Please design the door over three AA cells on the back of a toy robot for children from three up. A parent opens it with a screwdriver; a child pulling with 90 N must not.

Heights are from the floor, x from the middle. The door lies flush in a rebate 1.5 mm deep, 44.7 mm wide, from 36.5 to 95.5 mm, with 2 mm corners. A recess 7.4 mm wide runs on up to 100.9 mm, with the boss for a 2.3 mm tapping screw at 97.4 mm. A nylon washer, 4.4 mm across and 0.5 mm thick, is sunk into the boss; it grips the thread behind the door, so that the loosened screw stays in the door. At the bottom, two slots 8.4 mm wide at x = ±7.35 run down to 34.6 mm. Below them the shell is 1.5 mm thick, with 3 mm free behind it.

The cells stand upright at 14.7 mm pitch, and their backs come within 0.7 mm of the rebate's floor. We need 200,000 a year.

A single screw at the top is enough if the bottom edge is hooked behind the shell. The door is a 1.5 mm ABS moulding with 0.2 mm of play all round.

Two hooks, 8 mm wide and 1.8 mm thick, pass through the slots and reach 1.8 mm behind the wall. If one hook took the whole 90 N at a lever of 1.1 mm, it would bend with 90 × 1.1 / (8 × 1.8² / 6) = 23 MPa, about half of what ABS stands. A 0.4 mm radius eases its inner corner.

A flat plate this long would bow, so two ribs 2.4 mm high and 46 mm long stand on the inside. They lie at x = ±7.35, in the valleys between the round cells, where there is room. The top lug has a 2.6 mm screw hole and ends in a flat at 100.3 mm, where the gate can leave a stub without touching the recess. Three shallow grooves give the thumb a grip.

The model, in FreeCAD:

```python
"""Battery door. x is measured from the middle, y is the height from the floor, and z runs inward from the outer face."""

import math

import FreeCAD as App
import Part
from FreeCAD import Vector

WALL = 1.5
PLAY = 0.1
SCREW_HOLE = 2.6
PIN_TAPER = 0.01
CELL_PITCH = 14.7
BAY_WIDTH = 44.4
BAY_Z = 38
BAY_LENGTH = 56
BAY_MIDDLE, DOOR_SCREW_Z, DOOR_GRIP_Z, DOOR_TABS, DOOR_TAB = BAY_Z + BAY_LENGTH / 2, 97.4, 83, (-CELL_PITCH / 2, CELL_PITCH / 2), 8
DOOR_PLAY, HOOK_Z, HOOK_NECK, HOOK_REACH, HOOK_T, HOOK_FILLET, DOOR_RIB = 0.2, 34.8, 3, 2, 1.8, 0.4, (1.1, 46, 2.4)
DOOR_TOP = 100.3  # a flat on the screw's lug for the gate, whose vestige stays clear of the rebate


def door_outline(play):
    width, length = BAY_WIDTH + 0.3 - 2 * play, BAY_LENGTH + 2 * (WALL - play)
    panel = Part.makeBox(width, length, WALL, Vector(-width / 2, BAY_MIDDLE - length / 2, 0))
    panel = panel.makeFillet(2 - play, [e for e in panel.Edges if e.BoundBox.ZLength > WALL / 2])
    radius = (7.4 - 2 * play) / 2
    reach = (11 - 2 * play) / 2 - radius
    middle = DOOR_SCREW_Z - 2
    lug = Part.makeBox(2 * radius, 2 * reach, WALL, Vector(-radius, middle - reach, 0))
    lug_end = Part.makeCylinder(radius, WALL, Vector(0, middle + reach, 0), Vector(0, 0, 1), 180)
    return panel.multiFuse([lug, lug_end] + hook_slots(play)).removeSplitter()


def hook_slots(play):
    width, length = DOOR_TAB + 2 * (DOOR_PLAY - play), BAY_Z - HOOK_Z + 2 * DOOR_PLAY
    return [Part.makeBox(width, length, WALL, Vector(x - width / 2, HOOK_Z - DOOR_PLAY + play, 0)) for x in DOOR_TABS]


def wedge(length, width, low, high, taper):
    """A block that is length by width at z = low and loses that much a side for each mm upward."""
    loss = taper * (high - low)
    x, z = length / 2, width / 2
    block = Part.makeWedge(-x, low, -z, loss - z, loss - x, x, high, z, z - loss, x - loss)
    return block.rotated(Vector(0, 0, 0), Vector(1, 0, 0), 90)


door = door_outline(DOOR_PLAY)
door = door.cut(Part.makeBox(20, 10, WALL + 2, Vector(-10, DOOR_TOP, -1)))

face, back, toe = WALL + PLAY, WALL + PLAY + HOOK_T, HOOK_Z - HOOK_REACH
bend = HOOK_FILLET * (1 - math.sqrt(0.5))
added = []
for x in DOOR_TABS:
    side = x - DOOR_TAB / 2
    points = [
        (HOOK_Z, face - HOOK_FILLET),
        (HOOK_Z, 0),
        (HOOK_Z + HOOK_NECK, 0),
        (HOOK_Z + HOOK_NECK, WALL),
        (HOOK_Z + 0.8, back),
        (toe + 0.8, back),
        (toe, back - 0.8),
        (toe, face),
        (HOOK_Z - HOOK_FILLET, face),
    ]
    points = [Vector(side, y, z) for y, z in points]
    fillet = Part.Arc(points[-1], Vector(side, HOOK_Z - bend, face - bend), points[0]).toShape()
    hook = Part.Face(Part.Wire(Part.makePolygon(points).Edges + [fillet]))
    added.append(hook.extrude(Vector(DOOR_TAB, 0, 0)))

thick, long, high = DOOR_RIB
for x in DOOR_TABS:
    added.append(wedge(thick, long, 0, high, PIN_TAPER).translated(Vector(x, BAY_MIDDLE, WALL)))
door = door.multiFuse(added).removeSplitter()

door = door.cut(Part.makeCylinder(SCREW_HOLE / 2, WALL + 2, Vector(0, DOOR_SCREW_Z, -1)))
for y in (-2.2, 0, 2.2):
    door = door.cut(Part.makeBox(14, 1, 0.3, Vector(-7, DOOR_GRIP_Z + y - 0.5, 0)))

result = door.removeSplitter()
Part.show(result)
```
